This part closes the rear of a servo motor, centres the shaft's rear bearing and carries the encoder. We need 50,000 a year.

Datum: the housing's rear face, z rearward, angles from +X.
- Housing: bore 74 H6; four M4 screws at radius 42, from 32.5° by quarters.
- Encoder cover: face at z = 6, bore 71; four M3 screws into this part at radius 41.3, from 61° by quarters.
- Both joints must be watertight. Outline: 80 across four 52 mm flats, 79.2 round between.
- Bearing: 35 across, z = −13 to −2, then washers to z = 0. It brings 78 N radially and 60 N rearward.
- Shaft: 12 mm, passing through.
- Encoder feet: z = 3.5, two M3 screws at radius 23, 0° and 180°.
- Clocking pin: 2.5 mm, radius 40.2, 22°.
- Earth wire: 6 mm bush at (0, 28); terminal on bare metal at z = 11, M4, radius 26, 150°.

Bosses, ribs and two spigots on one plate suit die casting at this volume, in A380 with draft.

What matters is that the bearing runs true to the housing. Its 35.01 seat and the 73.99 spigot are therefore turned in one chucking. The seat is a boss reaching 13.5 mm forward, tied to the spigot by six ribs, so the web behind it can be 3.5 mm thick.

Each spigot is 5 mm long and has a groove 1.2 deep for a 1.5 cord, which squeezes the O-ring by a fifth. The cover's spigot is looser, at 70.97, because it centres nothing that turns.

Lugs on the front of the web give the encoder's screws more thread. The earth boss ends level with the rear spigot, so the same cut bares its face. The shaft's hole is 14, 1 mm clear all round.

The M4 holes leave only about 1 mm to the edge of the outline. The spigot takes the shear there, not the screws.

The model, in CadQuery:

```python
"""Rear shield."""

import math
import cadquery as cq

FRAME = 80
FLAT = 52  # width of the four flats, between the bolt channels
FLAT_R, CHANNEL_R = 2.5, 1.5
CHANNEL_D = 79.2  # over the channels' floors: the heads of the M6 mounting bolts clear them by 0.4
REAR_T = 6
TIE_R = 42
TIE_ANGLE = 32.5
COVER_SCREW_R = 41.3
COVER_SCREW_ANGLE = 61
STOCK = 0.5  # on the faces that are machined
DRAFT, CORE_DRAFT = 1.5, 3
LEAD_IN = 0.5
SPIGOT_L = 5
SPIGOT_PLAY = 0.01
COVER_PLAY = 0.03
REAR_BORE, COVER_BORE = 74, 71
DOWEL_D = 2.5
DOWEL_R = 40.2
DOWEL_ANGLE = 22
GROOVE_DEPTH = 1.2
GROOVE_W = 2
GROOVE_FROM = 1.5
REAR_BEARING = (15, 21.4, 35, 11)  # 6202
SEAT_PLAY = 0.01
REAR_WEB, REAR_BOSS_L, REAR_HOLE, REAR_RIBS = 3.5, 13.5, 14, 6
EARTH_R = 26
EARTH_ANGLE = 150
EARTH_PASS = (0, 28)  # where the earth core passes the rear shield
MOUNT_SCREW_R = 23
WIRE_HOLE = 6


def polar(radius, degrees):
    return radius * math.cos(math.radians(degrees)), radius * math.sin(math.radians(degrees))


def turned(*corners):
    """A round piece; its half section is a closed outline through (r, z) or (r, z, corner radius)."""
    section = cq.Sketch().polygon([c[:2] for c in corners + corners[:1]])
    for a, b, radius in (c for c in corners if len(c) == 3):
        section = section.reset().vertices(cq.selectors.NearestToPointSelector((a, b, 0))).fillet(radius)
    return cq.Workplane("XZ").placeSketch(section.reset()).revolve(360, (0, 0, 0), (0, 1, 0))


def body_profile():
    """Four flats on a round; the channels between them leave room for the mounting bolts."""
    channel_corners = cq.selectors.BoxSelector((-32, -32, -1), (32, 32, 1))
    return (
        cq.Sketch()
        .rect(FRAME, FLAT)
        .rect(FLAT, FRAME)
        .circle(CHANNEL_D / 2)
        .clean()
        .reset()
        .vertices("<X or >X or <Y or >Y")
        .fillet(FLAT_R)
        .reset()
        .vertices(channel_corners)
        .fillet(CHANNEL_R)
        .reset()
    )


def oring_groove(bore, z):
    floor = bore / 2 - GROOVE_DEPTH
    return turned((floor, z), (bore, z), (bore, z + GROOVE_W), (floor, z + GROOVE_W))


def rear_shield_casting():
    """The die casting; z = 0 is the face on the housing, and the die parts at the plate's rear edge. Only that edge shows."""
    parting, front, back, boss = REAR_T + STOCK, -SPIGOT_L - STOCK, REAR_T + SPIGOT_L + STOCK, -REAR_BOSS_L - STOCK
    plate = (
        cq.Workplane("XY", origin=(0, 0, parting))
        .placeSketch(body_profile())
        .extrude(-(REAR_T + 2 * STOCK), taper=DRAFT)
        .cut(cq.Workplane("XY").cylinder(4 * REAR_T, 35))
    )
    core = turned(  # bearing boss, web and both spigots
        (REAR_HOLE / 2, -STOCK), (16.6, -STOCK), (17.25, boss), (20, boss), (20.7, 0, 1), (33.2, 0, 1), (33.6, front), (37.35, front), (37.55, -STOCK),
        (37.55, parting), (36.05, parting), (35.85, back), (32.2, back), (31.7, REAR_WEB, 1), (REAR_HOLE / 2 + 0.35, REAR_WEB),
    )
    ribs = (
        cq.Workplane("XY", origin=(0, 0, 1))
        .polarArray(27.5, 0, 360, REAR_RIBS)
        .rect(15, 2.8)
        .extrude(-5, taper=5)
    )
    lugs = (  # lugs for the encoder's screws
        cq.Workplane("XY", origin=(0, 0, 1))
        .polarArray(MOUNT_SCREW_R, 0, 360, 2)
        .circle(3.6)
        .extrude(-5.5, taper=4)
    )
    earth_boss = (  # earth boss, level with the cover's spigot
        cq.Workplane("XY", origin=(0, 0, back))
        .polarArray(EARTH_R + 1.8, EARTH_ANGLE, 360, 1)
        .slot2D(3.6 + 8.2, 8.2)
        .extrude(REAR_WEB - 1 - back, taper=-CORE_DRAFT)
    )
    return plate.union(core).union(ribs).union(lugs).union(earth_boss)


spigot, rear, seat, end = (REAR_BORE - SPIGOT_PLAY) / 2, (COVER_BORE - COVER_PLAY) / 2, (REAR_BEARING[2] + SEAT_PLAY) / 2, REAR_T + SPIGOT_L
shield = (
    rear_shield_casting()
    # joint faces and spigots for the housing and the cover, and the bare face for the earth terminal
    .cut(turned((FRAME, 0), (spigot, 0), (spigot, LEAD_IN - SPIGOT_L), (spigot - LEAD_IN, -SPIGOT_L), (33, -SPIGOT_L), (33, -8), (FRAME, -8)))
    .cut(turned((FRAME, REAR_T), (rear, REAR_T), (rear, end - LEAD_IN), (rear - LEAD_IN, end), (0, end), (0, end + 2), (FRAME, end + 2)))
    .cut(oring_groove(REAR_BORE, -GROOVE_FROM - GROOVE_W))
    .cut(oring_groove(COVER_BORE, REAR_T + GROOVE_FROM))
    # bearing seat
    .cut(turned((0, 0), (seat, 0), (seat, LEAD_IN - REAR_BOSS_L), (seat + LEAD_IN, -REAR_BOSS_L), (25, -REAR_BOSS_L), (25, -20), (0, -20)))
    .copyWorkplane(cq.Workplane("XY", origin=(0, 0, end)))
    .polarArray(TIE_R, TIE_ANGLE, 360, 4)
    .hole(4.5)
    .polarArray(COVER_SCREW_R, COVER_SCREW_ANGLE, 360, 4)
    .hole(3)
    .polarArray(MOUNT_SCREW_R, 0, 360, 2)
    .hole(3)
)
for place, d in ((polar(EARTH_R, EARTH_ANGLE), 4), (EARTH_PASS, WIRE_HOLE), (polar(DOWEL_R, DOWEL_ANGLE), DOWEL_D)):
    shield = shield.pushPoints([place]).hole(d)

result = shield
```
